- Inside a drone's hollow side beam, two supply cores must never chafe on metal or on each other: a short there would meet only the battery's own fuse. This part guides one of them; a beam holds two.
- Leads in each: one core of 10 mm, carrying about 130 A in hover, and up to two thin leads of 3 and 4 mm.
- Beam: 21 mm clear inside. Measured from its middle height, a catch body crosses it up to 5 mm, and the free space ends at 21 mm; the lower space is at least as high.
- The cables enter and leave through slots that begin 272 mm either side of the beam's middle; a catch crosses at 237 mm.
- Vibration, and heat up to 60 K above the workshop's.
- 8,000 a year.

A plain closed tube does this job, so I saw it from an extruded section and add only rounded mouths. Sawn inner edges are sharp and would cut into the leads' insulation as they shake, so I round them by 0.5 mm, half the wall, at both ends. ABS of grade V0 insulates and does not keep burning if a core overheats.

The section is 20 × 14 mm with a 1 mm wall. Its width nearly fills the 21 mm beam, so it cannot wander sideways. Lengthwise nothing in its shape holds it, and a slide of 6 mm would bare the leads to the catch's metal body. So a bead of elastic glue, laid through the slot, bonds its end beside the catch to the beam; the other end stays free to grow. The lower duct's free end would sag and shake, for the beam's floor lies 32 − 20 = 12 mm beneath it, so a block of closed-cell foam, stuck to that floor, carries it and lets it slide. Its height fits between the catch at 5 mm and the limit at 21 mm, with 1 mm to each. Inside, 18 × 12 mm takes the 10 mm core with the two thin leads stacked beside it. The corners are rounded, 2 mm outside and 1 mm inside.

It is 496 mm long. That carries the leads 11 mm past the catch's axis, yet leaves 24 mm before the slots, where they must bend out. Plastic outgrows aluminium by about 57 × 10⁻⁶ × 496 × 60 = 1.7 mm, which this gap easily takes.

CAD program (CadQuery, mm):

```python
"""Cable duct, lying along x with z up. The origin is its own middle, which sits 13 above or below the beam's middle height."""

import cadquery as cq

DUCT = (20, 14)
DUCT_WALL = 1
DUCT_END = 248
DUCT_MOUTH = 0.5  # rounds the sawn inner edges, which would cut into the leads
ACROSS = "YZ"  # sketch y, z; its normal points to +x


def oblong(w, h, r):
    """A bar along the whole duct with rounded long edges."""
    return cq.Workplane(ACROSS).rect(w, h).extrude(DUCT_END, both=True).edges("|X").fillet(r)


duct = oblong(*DUCT, 2 * DUCT_WALL).cut(oblong(*[size - 2 * DUCT_WALL for size in DUCT], DUCT_WALL))

# the box reaches halfway into the wall, so it holds only the inner edges
y, z = [(size - DUCT_WALL) / 2 for size in DUCT]
inner = cq.selectors.BoxSelector((-DUCT_END - 1, -y, -z), (DUCT_END + 1, y, z), boundingbox=True)
duct = duct.faces("<X or >X").edges(inner).fillet(DUCT_MOUTH)

result = duct
```
